This piece joins a turning screw to a pressing cone that must stand still on the copper.

Above, measured up from the screw's tip:
- The screw ends in a 9.9 mm journal, 5.5 mm long.
- It grips a 6 mm ball whose centre is 1.74 mm below the tip.
- A snap ring, DIN 7993 B10 in 0.8 mm wire, sits at 3 mm in a groove deep enough for it to close into.

Below, measured down from the cone's flat top:
- A socket 14.1 mm across and 3.3 mm deep.
- Then an M8 x 1 thread to 15.5 mm.

It passes 4 kN of thrust down through the ball, and lifts the cone when the screw backs off. It is pushed on by hand and must catch by itself. The cone is changed by hand. Grease is packed once, at assembly. 5,000 a year.

The ball's small contact decides the material. The ball runs in a ground cup of its own radius, 0.2 mm deep, round a 3 mm grease well. The ring of contact is 10.5 mm², so 4 kN gives 380 MPa. That calls for a hard skin: 16MnCr5, case-hardened except on the stud, and blackened.

The 10 mm bore fits the journal. Its mouth opens to 11.2 mm, wider than the ring at 10.8 mm, and closes the ring as the collar is pushed on. The ring then springs into a groove 10.8 mm in diameter and 0.9 mm wide.

A 14 mm spigot centres the cone, and the 18.5 mm shoulder passes the thrust. The M8 x 1 stud reaches 13 mm below the shoulder. Behind its thread is a relief 6.6 mm across and 3 mm wide, where the thread runs out, so the cone can reach the shoulder.

A knurled band near the top gives the fingers a hold while the cone is unscrewed.

The part in FreeCAD (millimetres):

```python
"""Swivel collar. z = 0 is its shoulder, on the cone's flat top; z runs up toward the screw, whose tip lies at z = 3.5."""

import FreeCAD as App
import Part
from FreeCAD import Vector
from math import radians, sin, tan

INCH = 25.4
CHAMFER = 0.5
DRILL_POINT = 118
POINT = 1 / tan(radians(DRILL_POINT / 2))  # a drill's point, as a share of its radius
BAR_H = 15
SEATS = [
    (-24.5, 3 / 4 * INCH, 23.2, 0),
    (0, 1 / 2 * INCH, 15.6, 15.6),
    (22, 5 / 8 * INCH, 19, 0),
]
TOP_COUNTERSINK = SEATS[1][3]
SHIM = 0.7
LEDGE = 8
BALL_D, BALL_SEAT = 6, 5
RING_WIRE = 0.8
RING_Z = 3
COLLAR_D, COLLAR_H, COLLAR_KNURL = 18.5, 10.5, 4.5
BORE_D, BORE_DEPTH = 10, 9
CUP_DEPTH = 0.2  # the ball turns in a cup of its own radius, ground into the drill's point
WELL_D, WELL_DEPTH = 3, 1  # under the ball, packed with moly grease
BORE_MOUTH, BORE_LEAD_IN = 11.2, 1  # closes the ring as the collar goes on
BORE_GROOVE_D, BORE_GROOVE_W = BORE_D + RING_WIRE, 0.9  # for the DIN 7993 B10 ring
SPIGOT_D, SPIGOT_L = 14, 3  # centres the cone and backs the ball seat
STUD_D = 8
STUD_L = 13
STUD_LEAD = 0.7
RELIEF_D, RELIEF_W, RELIEF_RAMP, RELIEF_R = 6.6, 3, 1.2, 0.6  # the thread runs out over its floor, so the cone reaches the shoulder
STUD_THREAD_Z = -SPIGOT_L - RELIEF_W
CONE_D = 23.5
CONE_BODY = 12
BAND, FLUTE_D, FLUTE_DEPTH = 0.25, 1.5, 0.2
COLLAR_FLUTES = 48
CONE_Z = LEDGE + BAR_H + (CONE_D - TOP_COUNTERSINK + SHIM) / 2 + CONE_BODY
BORE_APEX = COLLAR_H - BORE_DEPTH - BORE_D / 2 * POINT
CUP_Z = BORE_APEX + (BALL_D / 2 - CUP_DEPTH) / sin(radians(DRILL_POINT / 2))
BALL_Z = CONE_Z + CUP_Z
SCREW_Z = BALL_Z + BALL_D / 2 / sin(radians(45)) - BALL_SEAT / 2
BORE_GROOVE_Z = SCREW_Z + RING_Z - CONE_Z


def knurl(d, top, length, count):
    """The flutes of a cut straight knurl on a band of diameter d."""
    height = length + BAND
    centre = Vector(d / 2 - FLUTE_DEPTH + FLUTE_D / 2, 0, top - height)
    flute = Part.makeCylinder(FLUTE_D / 2, height, centre)
    return [flute.rotated(Vector(0, 0, 0), Vector(0, 0, 1), i * 360 / count) for i in range(count)]


def polyline(*points):
    """Straight edges through (x, z) points."""
    return Part.makePolygon([Vector(x, 0, z) for x, z in points]).Edges


def root_fillet(x, z, radius):
    """The arc from a wall at x up into a shoulder at z."""
    inset = radius * (1 - sin(radians(45)))
    return Part.Arc(
        Vector(x, 0, z - radius),
        Vector(x + inset, 0, z - inset),
        Vector(x + radius, 0, z),
    ).toShape()


def make_swivel_collar():
    r, stud, bore, well, band = COLLAR_D / 2, STUD_D / 2, BORE_D / 2, WELL_D / 2, COLLAR_H - COLLAR_KNURL
    edges = polyline(
        (0, -STUD_L),
        (stud - STUD_LEAD, -STUD_L),
        (stud, STUD_LEAD - STUD_L),
        (stud, STUD_THREAD_Z),
        (RELIEF_D / 2, STUD_THREAD_Z + RELIEF_RAMP),
        (RELIEF_D / 2, -SPIGOT_L - RELIEF_R),
    )
    edges.append(root_fillet(RELIEF_D / 2, -SPIGOT_L, RELIEF_R))
    edges += polyline(
        (RELIEF_D / 2 + RELIEF_R, -SPIGOT_L),
        (SPIGOT_D / 2 - CHAMFER, -SPIGOT_L),
        (SPIGOT_D / 2, CHAMFER - SPIGOT_L),
        (SPIGOT_D / 2, -CHAMFER),
    )
    edges.append(root_fillet(SPIGOT_D / 2, 0, CHAMFER))
    edges += polyline(
        (SPIGOT_D / 2 + CHAMFER, 0),
        (r - CHAMFER, 0),
        (r, CHAMFER),
        (r, band - BAND),
        (r + BAND, band),
        (r + BAND, COLLAR_H - CHAMFER),
        (r + BAND - CHAMFER, COLLAR_H),
        (BORE_MOUTH / 2, COLLAR_H),
        (bore, COLLAR_H - BORE_LEAD_IN),
        (bore, COLLAR_H - BORE_DEPTH),
        (well, BORE_APEX + well * POINT),
        (well, BORE_APEX - WELL_DEPTH + well * POINT),
        (0, BORE_APEX - WELL_DEPTH),
        (0, -STUD_L),
    )
    collar = Part.Face(Part.Wire(edges)).revolve(Vector(0, 0, 0), Vector(0, 0, 1), 360)
    groove = Part.makeCylinder(BORE_GROOVE_D / 2, BORE_GROOVE_W, Vector(0, 0, BORE_GROOVE_Z - BORE_GROOVE_W / 2))
    cup = Part.makeSphere(BALL_D / 2, Vector(0, 0, CUP_Z))
    flutes = knurl(COLLAR_D + 2 * BAND, COLLAR_H, COLLAR_KNURL, COLLAR_FLUTES)
    return collar.cut(groove).cut(cup).cut(flutes)


result = make_swivel_collar()
Part.show(result)
```
